Grip is what this part is for. It covers the ABS drive wheel of a 2.6 kg floor robot, which must pull on wood, tile and short rugs and climb a 15 mm door sill without marking the floor.

The wheel's rim is 15 mm wide and 58 mm in diameter at its mid-plane, 0.2 mm less at both edges. The axle runs 34 mm above the floor, which fixes the rolling diameter at 68 mm. The wheel well leaves 8 mm to each side of the mid-plane and a radius of 35 mm.

The load is 13 N in normal running and 26 N at worst. The wheel turns at 80 rpm with up to 0.5 N m, and the part must not creep or peel off the rim. It should roll quietly on tile. 200,000 a year.

TPE is soft enough to grip and can be injected straight over the ABS wheel. That bonds it to the rim, so it can't creep and nobody has to stretch it on.

A closed band 3.2 mm thick carries 1.8 mm lugs, which hook on the edge of a sill. There are two rows of 20, set half a pitch apart. A lug is about 4.6 mm wide at its tip, on a pitch of 10.7 mm. In a single row the wheel would sink 34 x (1 − cos 5.1°) = 0.13 mm between lugs and rattle on tile. With the second row in the gaps, the sag is a few thousandths.

Each row runs from the mid-plane to its own edge and narrows outward. The mould parts at the mid-plane, and each half forms one row and draws off sideways, without slides. The tread falls 0.1 mm in radius toward both edges for the same reason.

The model, in build123d:

```python
"""Tyre, lying flat: z is the axle, and z = 0 the mid-plane. Two staggered rows of lugs; the one at +x stands on the floor once fitted."""

from build123d import *

SIDES = (1, -1)  # the rows above and below the mid-plane
DRAFT = 0.6
KEEP = Mode.INTERSECT
WHEEL_D = 68
WHEEL_W = 15
RIM_D = 58
TREAD = 1.8
LUG_COUNT = 20


def shape(*corners):
    """A polygon; a corner (x, y, radius) is rounded."""
    with BuildSketch() as sketch:
        Polygon(*[c[:2] for c in corners], align=None)
        for x, y, radius in (c for c in corners if len(c) == 3):
            fillet(sketch.vertices().sort_by_distance((x, y, 0))[0], radius)
    return sketch.face()


def flat_list(sketch):
    return [face for item in sketch for face in flat_list(item)] if isinstance(sketch, (list, tuple)) else sketch.faces()


def pad(sketch, start, end, mode=Mode.ADD, draft=DRAFT, on=Plane.XY):
    """Extrudes a sketch from start to end over the plane; it narrows toward the end by the draft."""
    way, solids = Plane((0, 0, start), z_dir=(0, 0, end - start)), []
    for face in flat_list(sketch):
        solid = Solid.extrude(Pos(0, 0, start) * face, (0, 0, end - start))
        walls = [f for f in solid.faces() if abs(f.normal_at().Z) < 0.5]
        solids.append(on.location * (solid.draft(walls, way, draft) if draft else solid))
    add(solids, mode=mode)


def spin(*corners, at=((0, 0),), mode=Mode.ADD):
    """Revolves a section of (radius, z) corners about upright axes."""
    solid = Solid.revolve(Plane.XZ.location * shape(*corners), 360, Axis.Z)
    add([Pos(*spot) * solid for spot in at], mode=mode)


def turned(angle, sketch):
    return [Rot(0, 0, angle) * face for face in flat_list(sketch)]


half, rim, crown, step = WHEEL_W / 2, RIM_D / 2, WHEEL_D / 2, 360 / LUG_COUNT
with BuildPart() as tyre:
    for side in SIDES:
        first = (side < 0) * step / 2
        pad([turned(first + step * k, shape((rim + 1, -3.4), (crown + 1, -2), (crown + 1, 2), (rim + 1, 3.4))) for k in range(LUG_COUNT)], 0, side * half)
    spin((0, -half), (crown - TREAD - 0.1, -half), (crown - TREAD, 0), (crown - TREAD - 0.1, half), (0, half))
    spin((rim - 0.1, -half), (crown - 0.1, -half), (crown, 0), (crown - 0.1, half), (rim - 0.1, half), (rim, 0), mode=KEEP)

result = tyre.part
```
